Two 10 mm rails run under a drone and carry its camera. Four of these hold the rails to the body; four more, upside down, hold the camera's plate to the rails. One part for both: 8,000 a year.
- Datum: the plate's face. The rail's axis runs parallel to it, 11 mm away.
- The rail sits in a rubber grommet, 6 mm long overall: a waist 12.5 mm in diameter and 4 mm long, between lips 14.5 mm in diameter and 1 mm thick.
- The plate has two 2.7 mm holes, 13 mm apart across the rail, for M2.5 x 6 screws. Plates are 1.5 or 3 mm thick. The screws will be undone often.
- Load: 7 N away from the plate in flight, about 58 N in a hard landing.
- Used outdoors.

The loads are small: in a hard landing 58 N on about 23 mm² of eye is 2.5 MPa. Size follows from the grommet and the screws, and a moulding in PA6-GF30 gives the shaped eye without further work.

The body is 6 mm thick, as long as the grommet. The eye is 12.5 mm, with a recess on each face that takes the lips flush. An outer radius of 8.5 mm leaves 1.25 mm round the lips.

Screws that are undone often would wear a thread in nylon, so brass M2.5 inserts are melted into 3.5 mm holes. The holes are 5.5 mm deep although the insert is 4 mm long, because through the thin plate a screw reaches in 4.5 mm.

The base is 19.5 mm wide to surround both holes, with a small pocket cored out between them. The mould parts across the eye, and one side core forms the base and its holes.

The part in FreeCAD (millimetres):

```python
"""Rail hanger. Its base lies at z = 0, the eye below."""

import math

import FreeCAD as App
import Part
from FreeCAD import Vector

DRAFT = 1
INSERT_HOLE = 3.5
RAIL_DROP = 11
HANGER_T, HANGER_BASE, HANGER_R, HANGER_SCREWS, HANGER_HOLE_DEEP = 6, 19.5, 8.5, 13, 5.5
HANGER_POCKET = (2.4, 5.5, 2.8)  # cored in the base
HANGER_EYE = 12.5
GROMMET_LIP = 1


def hanger_outline(x):
    r = HANGER_R - abs(x) * math.tan(math.radians(DRAFT))
    c, s = math.cos(math.radians(6)), math.sin(math.radians(6))
    slope = (HANGER_BASE / 2 - HANGER_R * c) / (1 + RAIL_DROP + HANGER_R * s)
    y, z = r * c, -RAIL_DROP - r * s
    top = y + slope * (1 - z)
    start, end = Vector(x, -y, z), Vector(x, y, z)
    right, left = Vector(x, top, 1), Vector(x, -top, 1)
    eye = Part.Arc(start, Vector(x, 0, -RAIL_DROP - r), end).toShape()
    return Part.Wire([eye, Part.makeLine(end, right), Part.makeLine(right, left), Part.makeLine(left, start)])


def grommet_body(waist):
    half, lip_r = HANGER_T / 2, waist / 2 + GROMMET_LIP
    axis = Vector(1, 0, 0)
    inner = half - GROMMET_LIP
    body = Part.makeCylinder(waist / 2, 2 * inner, Vector(-inner, 0, 0), axis)
    lips = [Part.makeCylinder(lip_r, GROMMET_LIP, Vector(x, 0, 0), axis) for x in (-half, inner)]
    return body.multiFuse(lips).removeSplitter()


def rounded_rectangle(width, length, radius, z):
    x, y = width / 2 - radius, length / 2 - radius
    corners = [(x, y, 0), (-x, y, 90), (-x, -y, 180), (x, -y, 270)]
    arcs = [Part.makeCircle(radius, Vector(cx, cy, z), Vector(0, 0, 1), a, a + 90) for cx, cy, a in corners]
    edges = []
    for i, arc in enumerate(arcs):
        following = arcs[(i + 1) % 4]
        edges += [arc, Part.makeLine(arc.Vertexes[-1].Point, following.Vertexes[0].Point)]
    return Part.Wire(edges)


def hanger_cores():
    cores = [
        Part.makeCylinder(INSERT_HOLE / 2, HANGER_HOLE_DEEP, Vector(0, y, -HANGER_HOLE_DEEP))
        for y in (-HANGER_SCREWS / 2, HANGER_SCREWS / 2)
    ]
    width, length, depth = HANGER_POCKET
    inset = depth * math.tan(math.radians(DRAFT))
    pocket = Part.makeLoft(
        [
            rounded_rectangle(width, length, 0.6, 0),
            rounded_rectangle(width - 2 * inset, length - 2 * inset, 0.6 - inset, -depth),
        ],
        True,
        True,
    )
    return cores + [pocket]


part = Part.makeLoft([hanger_outline(x) for x in (-HANGER_T / 2, 0, HANGER_T / 2)], True, True)
part = part.cut(Part.makeBox(20, 40, 10, Vector(-10, -20, 0)))
part = part.cut(grommet_body(HANGER_EYE).translated(Vector(0, 0, -RAIL_DROP)))
for core in hanger_cores():
    part = part.cut(core)

result = part.removeSplitter()
Part.show(result)
```
